- Hides the right chassis rail and shock absorber of an outdoor powered wheelchair; 100 a year, low tooling budget.
- Datum: the rail's lower bend; u rearward, v up, in mm. Depths run inboard from the ends of the mounting posts.
- Three M5 posts, 8 mm across flats, end at (-200, 3), (-49, 4) and (248, 257).
- Rail: 40 mm square, centre 35 deep, through (-157, 0), (0, 0), (216, 257) and (308, 257).
- Shock absorber: 34 mm across, 31 deep, from (-117, 115) to (-189, 247). Its upper end swings 22 mm forward and 22 mm rearward as the wheel moves.
- A bonded stud with a 24 mm foot steadies the cover at (-146, 98).
- Castor stem: upright at u = 308, 35 deep; 30 mm across from v = 156, and 55 mm from v = 218 to 284, with a 21 mm nut above it up to v = 301. The cover goes on from outside.
- Keep off the drive tyre, 340 mm across about (-402, 82), which moves 18 mm up and down. Its fender, 195 mm in radius about the same point, comes down to (-248, 201) at the rear and moves with it.
- -25 to 50 °C.

At 100 a year a shell about 600 mm long does not pay for an injection mould, so it is vacuum-formed from ABS over one simple tool and painted.

The outline follows the rail, with a branch forward and up over the shock absorber. It is 36 mm deep, so that it wraps round the rail's outer half. The walls have 4° of draft to leave the tool, and a 10 mm edge radius keeps the sheet from thinning at the corner. The wall is 2.2 mm.

The castor stem stands in the way of the lower wall. A notch 58 mm wide and 24 mm deep is routed from the rim, so the cover still slides on from outside.

The outer screws are 515 mm apart. From 20 down to -25 °C, ABS shrinks about 1.6 mm more than steel over that length. Holes of 6.6 mm on M5 screws would just take it up, but only if the posts stood exactly in place. A welded frame can put them 1 mm out; the cold cover would then pull on its screws and might crack at the holes. So the two outer holes are 9 mm: that gives 4 mm of play for the 2.6 mm needed. The middle hole is 6.6 mm and keeps the cover in place. The 8 mm posts would push into holes so wide, so these two get 15 mm washers on both faces of the cover, and the middle post gets one behind it to keep the cover level. The cover thus stands 1.2 mm off the posts, which the adhesive under the stud's foot fills. The screws are only nipped up, so that the cover can slide under them, and have a nylon patch to keep them from working loose.

The part in FreeCAD (millimetres):

```python
"""Right side cover.

The points below are (rearward, up) from the floor under the drive axle; RAIL_FOOT is the brief's datum.
The result has its origin there, with x = -u, y = v and z outboard from the rim; the posts end at z = 32.6, under 1.2 mm washers.
"""

import math
import FreeCAD as App
import Part
from FreeCAD import Vector

CLEAR = {3: 3.4, 4: 4.5, 5: 5.5, 6: 6.6, 8: 9, 10: 11}


def minus(a, b):
    return a[0] - b[0], a[1] - b[1]


RAIL_FOOT = (402, 88)
RAIL_TOP_Z = 345
COVER_DEPTH, COVER_WALL, COVER_EDGE, COVER_DRAFT = 36, 2.2, 10, 4
COVER = [(176, 52, 14), (405, 48, 50), (630, 317, 30), (688, 317, 12), (696, 264, 14), (752, 264, 14), (752, 408, 72), (627, 408, 60),
         (390, 132, 35), (266, 140, 10), (324, 218, 25), (234, 368, 14), (154, 362, 14), (240, 212, 14), (178, 148, 30)]
COVER_NOTCH = (680, 738, 334, 24)  # for the castor stem: from x, to x, up to z, deep
PLATE_POST, LOW_POST, TOP_POST = (202, 91), (353, 92), (650, RAIL_TOP_Z)


def rounded(corners, about=(0, 0), inset=0):
    """A wire from corners (x, y) or (x, y, radius), measured from about. An inset shrinks an anticlockwise outline."""
    points, ends = [Vector(*minus(c, about), 0) for c in corners], []
    for k, p in enumerate(points):
        come, go = (p - points[k - 1]).normalize(), (points[(k + 1) % len(points)] - p).normalize()
        turn = math.atan2(come.cross(go).z, come.dot(go))
        inward = Vector(0, 0, 1).cross(come + go).normalize()
        p = p + inward * (inset / math.cos(turn / 2))
        r = corners[k][2] - inset * math.copysign(1, turn) if len(corners[k]) > 2 else 0
        reach = r * abs(math.tan(turn / 2))
        ends.append((p - come * reach, p + inward * math.copysign(r / math.cos(turn / 2) - r, turn), p + go * reach))
    edges = []
    for k, e in enumerate(ends):
        if (ends[k - 1][2] - e[0]).Length > 1e-6:
            edges.append(Part.LineSegment(ends[k - 1][2], e[0]).toShape())
        if (e[0] - e[2]).Length > 1e-6:
            edges.append(Part.Arc(*e).toShape())
    return Part.Wire(edges)


def bore(piece, d, points):
    """The piece with through holes."""
    for x, y in points:
        piece = piece.cut(Part.makeCylinder(d / 2, 2000, Vector(x, y, -1000)))
    return piece


def cover_body(inset):
    """The side cover's outer body, or what lies an inset inside it; the rim is at z = 0."""
    depth = COVER_DEPTH - inset
    rim = rounded(COVER, RAIL_FOOT, inset)
    top = rounded(COVER, RAIL_FOOT, inset + depth * math.tan(math.radians(COVER_DRAFT))).translated(Vector(0, 0, depth))
    body = Part.makeLoft([rim, top], True, True)
    return body.makeFillet(COVER_EDGE - inset, [e for e in body.Edges if e.CenterOfMass.z > depth - 0.01])


def make_left_cover():
    x0, x1, top, deep = COVER_NOTCH
    cover = cover_body(0).cut(cover_body(COVER_WALL))
    notch = rounded([(x0, 240), (x1, 240), (x1, top, 8), (x0, top, 8)], RAIL_FOOT)
    cover = cover.cut(Part.Face(notch).extrude(Vector(0, 0, deep)))
    cover = bore(cover, CLEAR[6], [minus(LOW_POST, RAIL_FOOT)])  # M5 screw; keeps the cover in place
    cover = bore(cover, CLEAR[8], [minus(p, RAIL_FOOT) for p in (PLATE_POST, TOP_POST)])  # wide on their M5 screws, as the plastic shrinks more than the frame and the posts vary; washers on both faces
    return cover.removeSplitter()


result = make_left_cover().mirror(Vector(0, 0, 0), Vector(1, 0, 0))
Part.show(result)
```
